This plate keeps the light path of a benchtop protein analyzer in line. Places are (y, z) in mm on its front face: right of the optical axis, above the bench.

A 1.5 mm steel bulkhead holds it by M4 screws from the front at (-74/68, 125/312/540). M4 screws from behind hold the stage (±45, 194), camera shelf (±12, 475/499), fibre bracket (±7, 121) and lamp house (-28, 565/605); M3 screws hold the arm's pivot (±6, 251). Sliding 3 mm dowels: (±30, 194), (±20, 487), (±14, 121). From the front come hood screws, M3 (±41, 372/416), and fibre clips, M4 (-74, 150/344/430). Behind, M3: supplies (±55, 380/440) and (±44, 320). Lead bushings, 10 mm: (±33.5, 249.5). A 35 mm valve passes at (84, 251).

The camera, 280 g, stands 38 mm out. Room: y -87 to 79, z 102 to 633. Wiped with 70% ethanol. 200 a year.

Everything on the light path refers to this one face, so it must be much stiffer than the bulkhead it hangs on. In 8 mm 6061-T6 it is (8/1.5)³ x 70/200 = 53 times as stiff in bending, per unit width, as the 1.5 mm steel. The same 8 mm gives the M4 threads two diameters of depth.

The outline, 157 x 519 mm, takes in all the screw places and stays inside the room given. It is laser-cut from plate. Every hole goes straight through, so all can be drilled in one jig, and the jig sets the mounts' places to each other.

Mount and pivot screws pass through 4.5 and 3.4 mm holes with play. Dowels locate the stage, shelf and fibre bracket, in 3.05 mm holes that let a 3 mm pin slide in with about 0.05 mm of play. A round notch of 19.5 mm radius in the right edge leaves 2 mm round the valve. The plate is anodised black.

CAD program (CadQuery, mm):

```python
"""Optical plate."""

import cadquery as cq

BOTH = (-1, 1)
CLEAR = {2.5: 2.7, 3: 3.4, 4: 4.5}
DOWEL_HOLE = 3.05
PLATE_X = -10
PLATE_T = 8
AXIS_Y = 10
PLATE_LEFT, PLATE_RIGHT, PLATE_LOW, PLATE_HIGH = -82, 75, 106, 625
PLATE_SCREWS = [(y, z) for y in (-74, 68) for z in (125, 312, 540)]
FIBRE_CLIP_ZS = (150, 344, 430)
STAGE_Z = 214
STAGE_SCREWS, STAGE_DOWELS = [(s * 45, -20) for s in BOTH], [(s * 30, -20) for s in BOTH]
HOOD_Z = 361
HOOD_SCREWS = [(s * 41, z) for s in BOTH for z in (11, 55)]
SHELF_Z, BRACKET_Z, MOUNT_T = 480, 126, 10
BRACKET_SCREWS, BRACKET_DOWELS = [(s * 7, -MOUNT_T / 2) for s in BOTH], [(s * 14, -MOUNT_T / 2) for s in BOTH]
SHELF_SCREWS, SHELF_DOWELS = [(s * 12, z) for s in BOTH for z in (-5, 19)], [(s * 20, 7) for s in BOTH]
HOUSE_Y = -40
HOUSE_Z = 585
HOUSE_SCREWS = [(12, s * 20) for s in BOTH]
PIVOT_Z = 251
PIVOT_SCREWS = (-6, 6)
PAD_Y = 33.5
BUSH_Z = 249.5
BUSH_HOLE = 10
VALVE = cq.Vector(PLATE_X, 94, 251)
VALVE_D = 35
DRIVER_Z, DRIVER_HOLES = 410, [(a * 55, b * 30) for a in BOTH for b in BOTH]
HV_Z, HV_HOLES = 320, [(s * 44, 0) for s in BOTH]

PLATE_THREADS = {4: PLATE_SCREWS + [(PLATE_SCREWS[0][0], z) for z in FIBRE_CLIP_ZS],
                 3: [(y, HOOD_Z + z) for y, z in HOOD_SCREWS] + [(y, DRIVER_Z + z) for y, z in DRIVER_HOLES] + [(y, HV_Z + z) for y, z in HV_HOLES]}
MOUNT_HOLES = [(y + dy, z + dz) for dy, dz, screws in ((0, STAGE_Z, STAGE_SCREWS), (0, SHELF_Z, SHELF_SCREWS), (0, BRACKET_Z, BRACKET_SCREWS), (HOUSE_Y, HOUSE_Z, HOUSE_SCREWS)) for y, z in screws]
MOUNT_DOWELS = [(y, z + dz) for dz, dowels in ((STAGE_Z, STAGE_DOWELS), (SHELF_Z, SHELF_DOWELS), (BRACKET_Z, BRACKET_DOWELS)) for y, z in dowels]

plate = (
    cq.Workplane("YZ")
    .moveTo((PLATE_LEFT + PLATE_RIGHT) / 2, (PLATE_LOW + PLATE_HIGH) / 2)
    .rect(PLATE_RIGHT - PLATE_LEFT, PLATE_HIGH - PLATE_LOW)
    .extrude(-PLATE_T)
    .edges("|X")
    .fillet(3)
    .moveTo(VALVE.y - AXIS_Y, VALVE.z)
    .circle(VALVE_D / 2 + 2)
    .cutBlind(-PLATE_T)
)
for d, places in PLATE_THREADS.items():
    plate = plate.pushPoints(places).hole(d)
plate = (
    plate
    .pushPoints(MOUNT_HOLES).hole(CLEAR[4])
    .pushPoints(MOUNT_DOWELS).hole(DOWEL_HOLE)
    .pushPoints([(y, PIVOT_Z) for y in PIVOT_SCREWS]).hole(CLEAR[3])
    .pushPoints([(s * PAD_Y, BUSH_Z) for s in BOTH]).hole(BUSH_HOLE)
)

result = plate
```
